Six of these go on every drone, 2,400 a year. Four hang the spray tank from the landing legs; two hold battery sockets.

The leg is a 20 mm aluminium tube leaning 21° from upright. Measure from its axis. The tank or socket offers a seat 18 mm away, parallel to the leg, with two M5 threads 21 mm to either side. On the socket the seat is a flat face. On the tank it is the heads of two brass inserts, 10 mm across, which stand 1 mm out of the wall. The tank is moulded, so each of its threads may be out of place by 0.5 mm.

The height along the leg is set at assembly, so the part must grip at any point and be movable later. The worst case is a full tank at full thrust: 150 N straight down on one clamp. Spray and fertiliser will reach it.

Gripping by friction lets the clamp sit anywhere on the leg and needs no hole in it. I mould a split ring in PA6-GF30, 26 mm outside and 20 mm high, with a 2 mm slit and one M4 pinch screw on the side away from the load.

Of the 150 N, 140 N acts along the leg. A screw force of 2 kN, pressing on two sides with friction of 0.2, holds about 800 N.

The foot is 56 mm wide and 3.5 mm thick, with its face 18 mm from the axis. Two short ribs join it to the ring. Its holes are 6.2 mm, so an M5 screw can shift by 0.6 mm to meet a misplaced thread. The piece is drafted both ways from its middle, and the bore is cored along the leg.

The part in build123d (millimetres):

```python
"""Leg clamp."""

import math
from build123d import *

CLEAR = {3: 3.4, 4: 4.5, 5: 5.5}
SLIT = 2
SMALL_TUBE = 20
SMALL_SOCKET = 26
PINCH_R = 17.5
PINCH_W = 12
SADDLE_H = 20
SADDLE_FOOT = 18
SADDLE_T = 3.5
SADDLE_SCREW = 21
SADDLE_HOLE = 6.2


def tan(angle):
    return math.tan(math.radians(angle))


def outline(corners, plane=Plane.XY):
    """A flat face through corners (u, v), or (u, v, radius) where they are rounded."""
    if sum(a[0] * b[1] - a[1] * b[0] for a, b in zip(corners, [*corners[1:], corners[0]])) < 0:
        corners = corners[::-1]
    face = Face(Wire.make_polygon([c[:2] for c in corners]))
    for u, v, radius in (c for c in corners if len(c) > 2):
        face = face.fillet_2d(radius, [face.vertices().sort_by_distance((u, v, 0))[0]])
    return face.moved(plane.location)


def oblong(u0, u1, v0, v1, radius=0, plane=Plane.XY):
    return outline([(u, v, radius) if radius else (u, v) for u, v in ((u0, v0), (u1, v0), (u1, v1), (u0, v1))], plane)


def rod(d, start, end, draft=0):
    """A round bar; with draft it narrows toward its end."""
    way = Vector(end) - Vector(start)
    plane = Plane(origin=start, z_dir=way)
    if draft:
        return Solid.make_cone(d / 2, d / 2 - way.length * tan(draft), way.length, plane)
    return Solid.make_cylinder(d / 2, way.length, plane)


def block(x0, x1, y0, y1, z0, z1):
    return Solid.make_box(abs(x1 - x0), abs(y1 - y0), abs(z1 - z0), Plane((min(x0, x1), min(y0, y1), min(z0, z1))))


def cut(*tools):
    add(list(tools), mode=Mode.SUBTRACT)


def clamp_blank():
    """On the leg's axis, which is its z; the foot lies on the tank at -x."""
    foot, back = SADDLE_SCREW + 7, SADDLE_T - SADDLE_FOOT
    with BuildPart() as clamp:
        for part in (oblong(-SADDLE_FOOT, back, -foot, foot), oblong(8, PINCH_R + 6, -PINCH_W / 2 - 0.05, PINCH_W / 2 + 0.05), oblong(back - 1, -5, 8.6, 11), oblong(back - 1, -5, -11, -8.6)):
            extrude(part, SADDLE_H / 2, both=True, taper=0.55)
        add([rod(SMALL_SOCKET, (0, 0, 0), (0, 0, side * SADDLE_H / 2), 0.55) for side in (1, -1)])
        cut(rod(SMALL_TUBE, (0, 0, -SADDLE_H), (0, 0, SADDLE_H)), block(0, 30, -SLIT / 2, SLIT / 2, -SADDLE_H, SADDLE_H), rod(CLEAR[4], (PINCH_R, -10, 0), (PINCH_R, 10, 0)))
    return clamp.part


with BuildPart() as clamp:
    add(clamp_blank())
    cut(*[rod(SADDLE_HOLE, (-20, y, 0), (-10, y, 0)) for y in (-SADDLE_SCREW, SADDLE_SCREW)])

result = clamp.part
```
